Each of the four small oil-filled shock absorbers on our model car needs a guide for its piston rod, 3200 a year in all.

Distances are from the open end of the shock's body, which has a 9.4 mm bore and a 12 mm thread outside. The rod is polished steel, 3 mm in diameter. A screwed cap closes the end. Inside, it has a flat floor in an 11.3 mm bore, and in that floor a seat 5.6 mm across for the O-ring that seals the rod. The guide has to keep this ring in its seat.

The joint between cap and body must hold silicone oil, with no further seal. At full extension the piston must stop against the guide 2 mm inside the body, with some 10 N. The rod slides a few millimetres, thousands of times a run.

Guide, end stop and gasket can be one small turned piece if the material is slippery and a little soft. Acetal is both, and silicone oil doesn't harm it.

A spigot 9.36 mm across reaches 2 mm into the body, where its end stops the piston. With 0.04 mm of play in the bore, it centres the rod. The hole is drilled 3.1 mm for the 3 mm rod.

Above it is a flange, 11 mm across and 1.5 mm thick. The cap clamps it against the body's end, so the acetal itself seals the joint. The flange drops into the cap's 11.3 mm bore with 0.15 mm to spare all round. Its flat top closes the O-ring's seat and keeps the ring from being drawn out with the rod.

The whole guide is 3.5 mm long and needs no finish.

The model, in OpenSCAD:

```openscad
// Rod guide. The body's open end is at z = TUBE_END, and z points out of the body.

$fn = 96;

TUBE_BORE = 9.4;
TUBE_END = 33.5;
GUIDE_FROM = 31.5;
GUIDE_TO = 35;

eps = 0.01;

difference() {
    union() {
        translate([0, 0, GUIDE_FROM])
            cylinder(h = TUBE_END - GUIDE_FROM + eps, r = TUBE_BORE / 2 - 0.02);
        translate([0, 0, TUBE_END])
            cylinder(h = GUIDE_TO - TUBE_END, r = 5.5);
    }
    translate([0, 0, GUIDE_FROM - eps])
        cylinder(h = GUIDE_TO - GUIDE_FROM + 2 * eps, d = 3.1);
}
```
